Needed: 1,500 a year of a small ring that keeps a sensing magnet on a gripper's piston and stops the piston at its forward end. Its rear face is the datum. There it meets the piston's 8.9 mm hub and traps a ring magnet of 14 x 9 x 3 mm. Its front face is clamped by the shoulder of a 7.97 mm rod, whose 4.97 mm pilot runs through it. All of it moves in a 16 mm bore. The bore's flat end has a 10.6 mm opening in the middle and takes the stop with 141 N of thrust. Air for the return stroke enters through the bore's side wall.

The cap must not disturb the magnet's field, so it is non-magnetic: 6061-T6, turned and bored from bar, parted and faced on its seat.

Its 14 mm diameter covers the magnet fully and leaves 1 mm all round for the return air. The 5 mm bore sits on the rod's pilot. At 1.8 mm thick, the thrust shears it round the hub at 141/(3.14 x 8.9 x 1.8) = 2.8 MPa.

Only a 12 mm boss, 0.4 mm high, meets the end of the bore. It bears on the ring between 10.6 and 12 mm, about 25 mm², at 141/25 = 5.6 MPa. The step outside the boss stays open, so return air reaches the cap's outer face at once.

The part in OpenSCAD (millimetres):

```openscad
// Magnet cap.

$fn = 96;

edge = 0.3;
pilot_hole_d = 5;
cap_d = 14;
cap_t = 1.8;
cap_boss_d = 12;
cap_boss_t = 0.4;

r = cap_d / 2;
boss = cap_boss_d / 2;
pilot = pilot_hole_d / 2;

module cap() {
    rotate_extrude()
        polygon([
            [pilot, 0],
            [r, 0],
            [r, cap_t - cap_boss_t],
            [boss + cap_boss_t, cap_t - cap_boss_t],
            [boss, cap_t],
            [pilot + edge, cap_t],
            [pilot, cap_t - edge]
        ]);
}

cap();
```
